- Holds a drone's satellite receiver and compass above the wiring, and must keep the compass pointing forward.
- Datum: lower end of the rod, z up, x forward.
- Lower socket: bore 5.1 mm from z = 0 to 17. Upper socket: the same bore from z = 72 to its floor at z = 80.
- Each socket has an M3 grub screw from the rear (-x), at z = 3 and z = 76.
- Load: 40 g with its centre at z = 89, at 3 g in any direction.
- Nothing magnetic so near the compass.
- Outdoors; 2,000 a year.

A grub screw on a round rod can slip, and then the compass turns with it. So the rod gets a flat under each screw, both on the rear side and milled in one set-up, which keeps them in line. Each flat lies 1.7 mm from the axis, which makes it 3.7 mm wide, enough for the whole 3 mm screw end. It is 4 mm long and stops short of the rod's end, so the rod cannot pull out either.

Steel would disturb the compass, and a thin carbon tube could crush under a screw point. Drawn 6061 bar, 5 mm across and sawn to 80 mm, bears it and needs no turning. It is anodised against weather.

The load is small: 1.2 N on a 72 mm lever above the lower socket gives 86 N mm, and over 12.3 mm³ that is 7 MPa.

The part in build123d (millimetres):

```python
"""Mast rod."""

from build123d import *

ON_BASE = (Align.CENTER, Align.CENTER, Align.MIN)
ROD_D = 5
ROD_L = 80
FLAT_W, FLAT_AT = 4, 1.7  # the grub screws stand in two flats, so far from the axis, which set the compass forward
FOOT_FLOOR = 4
FOOT_GRUB_Z = 7
HEAD_SOCKET = 8
HEAD_GRUB_Z = 4
ROD_FLATS = [FOOT_GRUB_Z - FOOT_FLOOR, ROD_L - HEAD_SOCKET + HEAD_GRUB_Z]

with BuildPart() as rod:
    Cylinder(ROD_D / 2, ROD_L, align=ON_BASE)
    with BuildSketch(Plane.YZ.offset(-FLAT_AT)):
        with Locations(*[(0, z) for z in ROD_FLATS]):
            Rectangle(ROD_D, FLAT_W)
    extrude(amount=-ROD_D, mode=Mode.SUBTRACT)

result = rod.part
```
